Background: the button of a guitar tuning machine turns this shaft, which drives the string post's wheel. Positions are along its axis from the point opposite the wheel's centre, positive towards the button.
- Wheel: brass, 18 left-hand teeth, module 0.5, 20°, pitch diameter 9.05 mm, 7.02 mm away. Ratio 18:1; the wheel must not drive the shaft.
- Bores: 6.3 mm from -7.2 to -4.5, 6.2 mm to 6.8, 4.0 mm to 15.2, less 0.024 mm for plating. The shaft enters from the wide end and closes it.
- A washer 0.4 mm thick, 4.2 mm bore, lies against the step at 6.8.
- Between the narrow bore's end and the button lie a nylon, a steel and a spring washer. The spring pulls the shaft towards the button with 87 N, against up to 86 N from the string, and the washers' drag helps to hold the wheel.
- Button: mouth at 17.03; socket 7.7 mm deep, 4.02 mm round and 3.29 mm across flats, narrowing 0.5° a side. An M2 x 8 screw, seated 10.7 mm from the mouth, pulls the shaft. The socket must never seat on it.
- Thrust up to 190 N; torque 0.12 N m.
- Greased; 600,000 a year.

For the mesh alone to hold the wheel, the lead angle must stay below the friction angle, which is 6.1° for a friction of 0.1 on 20° flanks. One start of module 0.5 on a 5 mm pitch diameter gives 5.7°, which only just holds; a 4 mm worm would give 7.2°, too steep. The margin comes from the washers under the button: at 87 N, a friction of 0.1 and a mean radius of 2.5 mm, they drag with 0.022 N m. If the friction in the greased mesh fell to 0.05, the string's 86 N would turn the shaft with only 0.010 N m.

The shaft is free-cutting steel, turned from bar with the worm chased in the same chucking, then blackened. Grooves 2.2 mm wide at both ends of the worm let the tool run out. The 6.0 mm worm passes the bores, and a 6.23 mm end journal follows it and closes the wide one. A shoulder at 6.4 mm bears on the washer, and a 3.93 mm shank runs in the narrow bore. The radius between them is 0.05 mm, and the turning tool's nose may be no larger: the washer's bore clears the shank by 0.135 mm a side, and by only about 0.07 mm when off centre, so on a radius of 0.2 mm its edge would ride up and not lie flat on the shoulder. The shank can bear so sharp a corner, as 190 N and 0.12 N m load it with only 16 N/mm² in tension and 10 N/mm² in shear.

Two milled flats start 3.2 mm apart. Their run-out begins just outside the narrow bore, so the bearing stays whole. The end narrows by 0.5° a side like the socket, with 0.1 mm of play before plating, and stops 0.6 mm short of the socket's floor. The screw can therefore always pull further. It has about 4.3 mm of thread.

CAD program (build123d, mm):

```python
"""Worm shaft."""

from math import asin, cos, degrees, pi, radians, tan
from build123d import *

MODULE = 0.5
PRESSURE_ANGLE = 20
WORM_PITCH_D, WORM_L = 5, 5.6
TOOTH_FOOT = 1.25 * MODULE
LEAD_ANGLE = degrees(asin(MODULE / WORM_PITCH_D))
LEAD = pi * MODULE / cos(radians(LEAD_ANGLE))
WORM_D, WORM_ROOT_D = WORM_PITCH_D + 2 * MODULE, WORM_PITCH_D - 2 * TOOTH_FOOT
WORM_ROOT_W = LEAD / 2 - 2 * TOOTH_FOOT * tan(radians(PRESSURE_ANGLE))
PLAY = 0.07
SHOULDER_R = 0.05  # at most: the washer's bore clears the shank by only 0.07 when off centre
CHAMFER = 0.3
BUTTON_SCREW = 2, 0.4, 5.4  # diameter, pitch and the depth to which its hole is tapped
TAP_RUN_OUT, TAP_MOUTH, DRILL_POINT = 1.2, 0.1, 118
END_BORE = 6.3
CHAMBER_TO = 6.8
NECK_BORE = 4
WASHER_T = 0.4
SHAFT_FROM, SHAFT_TO, RELIEF_D, RELIEF_W = -7, 24.1, 3.6, 2.2
SHAFT_FLATS, FLATS_FROM, FLATS_RUN_OUT_R, TIP_CHAMFER = 3.2, 16.5, 2, 0.2
KEY_TAPER = 0.5  # of the shaft's end and of the button's socket, so that they bear along their whole length
SHOULDER_AT = CHAMBER_TO - WASHER_T


def slope(angle, length):
    return length * tan(radians(angle))


def tapped_hole(d, pitch, tapped):
    """The screw's hole from z = 0 downward, with its drill's run-out and point."""
    r, core, drilled = d / 2, (d - pitch) / 2, tapped + TAP_RUN_OUT
    with BuildPart() as hole:
        with BuildSketch(Plane.XZ):
            Polygon((0, 0), (0, -drilled - slope(90 - DRILL_POINT / 2, core)), (core, -drilled), (core, -tapped), (r, -tapped),
                    (r, -TAP_MOUTH), (r + TAP_MOUTH, 0), align=None)
        revolve(axis=Axis.Z)
    return hole.part


def worm_thread():
    """The worm alone: a blank with chamfered ends, less one groove a lead."""
    root, outside = WORM_ROOT_D / 2, WORM_D / 2 + 0.1
    mouth = WORM_ROOT_W / 2 + slope(PRESSURE_ANGLE, outside - root)
    with BuildPart() as groove:
        with BuildSketch(Plane.XZ):
            Polygon((root, WORM_ROOT_W / 2), (root, -WORM_ROOT_W / 2), (outside, -mouth), (outside, mouth), align=None)
        sweep(path=Edge.make_helix(LEAD, LEAD, WORM_PITCH_D / 2, lefthand=True), is_frenet=True)
    with BuildPart() as worm:
        Cylinder(WORM_D / 2, WORM_L, rotation=(0, 0, 90))
        chamfer(worm.edges().filter_by(GeomType.CIRCLE), CHAMFER)
        for turn in range(-3, 3):
            with Locations((0, 0, turn * LEAD)):
                add(groove.part, mode=Mode.SUBTRACT)
    return worm.part


journal, collar, shank, relief = (END_BORE - PLAY) / 2, WORM_D / 2, (NECK_BORE - PLAY) / 2, RELIEF_D / 2
reach, taper = WORM_L / 2 + RELIEF_W, slope(KEY_TAPER, SHAFT_TO - FLATS_FROM)
with BuildPart() as shaft:
    with BuildSketch(Plane.XZ) as profile:
        Polygon((0, SHAFT_FROM), (journal - CHAMFER, SHAFT_FROM), (journal, SHAFT_FROM + CHAMFER), (journal, -reach - CHAMFER),
                (journal - CHAMFER, -reach), (relief, -reach), (relief, reach), (collar, reach), (collar, SHOULDER_AT), (shank, SHOULDER_AT),
                (shank, FLATS_FROM), (shank - taper, SHAFT_TO - TIP_CHAMFER), (shank - taper - TIP_CHAMFER, SHAFT_TO), (0, SHAFT_TO), align=None)
        fillet(profile.vertices().sort_by_distance((shank, SHOULDER_AT))[0], SHOULDER_R)
    revolve(axis=Axis.Z)
    add(worm_thread())
    # Flats and thread for the button
    with BuildSketch(Plane.YZ):
        for side in (1, -1):
            y = SHAFT_FLATS / 2 + FLATS_RUN_OUT_R
            SlotArc(Edge.make_line((side * y, FLATS_FROM), (side * (y - taper), SHAFT_TO)), 2 * FLATS_RUN_OUT_R)
    extrude(amount=collar, both=True, mode=Mode.SUBTRACT)
    with Locations((0, 0, SHAFT_TO)):
        add(tapped_hole(*BUTTON_SCREW), mode=Mode.SUBTRACT)

result = shaft.part
```
